Under a toy robot a turntable carries two 20 mm wheels, and this piece closes it from below. Datum: the turntable's upright axis, at floor level. The nylon carrier above is a bell whose rim, 40.4 mm across, ends 3.6 mm up. It has screw bosses 13.5 mm ahead of and behind the axis, which end 8.6 mm up and take 2.6 x 8 mm tapping screws. The 2 mm wheel axle lies crosswise, 10 mm up, in notches 2.1 mm wide and open at the bottom, in two ribs 8.35 mm to each side, which end 7 mm up; the axle must not fall out when the toy is lifted or dropped from 850 mm. The tyres stand 10.6 to 14.6 mm from the axis. Between the ribs the axle carries a gear 12.4 mm across. Outside the bell nothing may rise above 13 mm, where the robot's sole begins, and the piece must clear the floor. It turns with the carrier, in plain sight. Production is 200,000 a year.

A shallow cup does three jobs here: it covers the bell, keeps the axle in its notches and hides the works. ABS is tough enough for the fall and matches a blue body, and a two-part mould forms it straight along the axis.

The cup is 48 mm across. It hangs 2.3 mm above the floor and ends at 12.3 mm, 0.7 mm under the sole. The bell's rim stands on its 1.3 mm floor. Two short ribs, 1.8 mm wide at the foot, rise into the notches of the carrier's ribs, to 0.15 mm below the axle: the axle turns freely but can't drop. Its gear clears the cup's floor by 0.2 mm, and by 0.05 mm when the toy is lifted and the axle lies on the ribs. That is within moulding scatter, so the gear may brush the cup then, but only under the few grams of the wheels and their axle.

Two columns meet the carrier's bosses at 8.6 mm. Their screw heads are sunk to 7 mm up, well clear of the floor, which leaves 1.6 mm under the head and 6.4 mm of thread. Each wheel passes through a slot 6.3 mm wide and 17.6 mm long, with at least 1.1 mm round the tyre where it stands.

The part in CadQuery (millimetres):

```python
"""Drum. The cup under the robot's sole; it closes the carrier and keeps the axle in its notches."""

import math
import cadquery as cq

WALL = 1.6
DRAFT = 0.8
FINE_DRAFT = 0.6
CLEAR_D = 2.9
HEAD_ROOM = 5.5
WELL_D = 8.4
WHEEL_R = 10
TYRE_WIDTH = 4
WHEEL_X = 9.2  # inner end of a drive wheel's hub
DRUM_R, DRUM_Z, DRUM_TOP = 24, 2.3, 12.3
DRUM_SCREW_Y, DRUM_SEAT = 13.5, 7


def pegs(points, d, h0, h1, draft=FINE_DRAFT):
    """Round pins or holes of diameter d at h1, drafted wider toward h0."""
    flare = (h1 - h0) * math.tan(math.radians(draft))
    cone = cq.Solid.makeCone(d / 2 + flare, d / 2, h1 - h0, cq.Vector(0, 0, h0))
    return cq.Workplane("XY").pushPoints(points).eachpoint(lambda loc: cone.moved(loc))


DRUM_FLOOR = DRUM_Z + 1.3
HANGER_X = WHEEL_X - 0.85  # middle of the ribs that carry the wheel axle
WHEEL_SLOT = (WHEEL_X + 0.3, WHEEL_X + TYRE_WIDTH + 2.6)

screws = [(0, way * DRUM_SCREW_Y) for way in (-1, 1)]

drum = (
    cq.Workplane("XZ")
    .polyline([
        (0, DRUM_Z),
        (DRUM_R - 0.2, DRUM_Z),
        (DRUM_R, DRUM_TOP),
        (DRUM_R - 1.5, DRUM_TOP),
        (DRUM_R - 1.7, DRUM_FLOOR),
        (0, DRUM_FLOOR),
    ])
    .close()
    .revolve(360, (0, 0, 0), (0, 1, 0))
)
drum = drum.edges("%CIRCLE").edges(cq.selectors.RadiusNthSelector(0)).fillet(0.5)
drum = drum.edges("%CIRCLE").edges("<Z").fillet(1.5)

hangers = (
    cq.Workplane("XY", origin=(0, 0, DRUM_FLOOR - 0.5))
    .pushPoints([(-HANGER_X, 0), (HANGER_X, 0)])
    .rect(1.3, 1.8)
    .extrude(WHEEL_R - 1.15 - (DRUM_FLOOR - 0.5), taper=DRAFT)
)
drum = drum.union(pegs(screws, WELL_D - 0.3, DRUM_FLOOR - 0.5, DRUM_SEAT + WALL)).union(hangers)

screw_holes = (
    cq.Workplane("XY", origin=(0, 0, DRUM_SEAT - 1))
    .pushPoints(screws)
    .circle(CLEAR_D / 2)
    .extrude(4)
)
drum = drum.cut(pegs(screws, HEAD_ROOM - 0.1, DRUM_Z - 1, DRUM_SEAT, 1)).cut(screw_holes)

slot_x = sum(WHEEL_SLOT) / 2
wheel_slots = (
    cq.Workplane("XY", origin=(0, 0, DRUM_Z - 1))
    .pushPoints([(-slot_x, 0), (slot_x, 0)])
    .rect(WHEEL_SLOT[1] - WHEEL_SLOT[0], 2 * 8.8)
    .extrude(DRUM_FLOOR + 1 - (DRUM_Z - 1))
    .edges("|Z")
    .fillet(0.8)
)
result = drum.cut(wheel_slots)
```
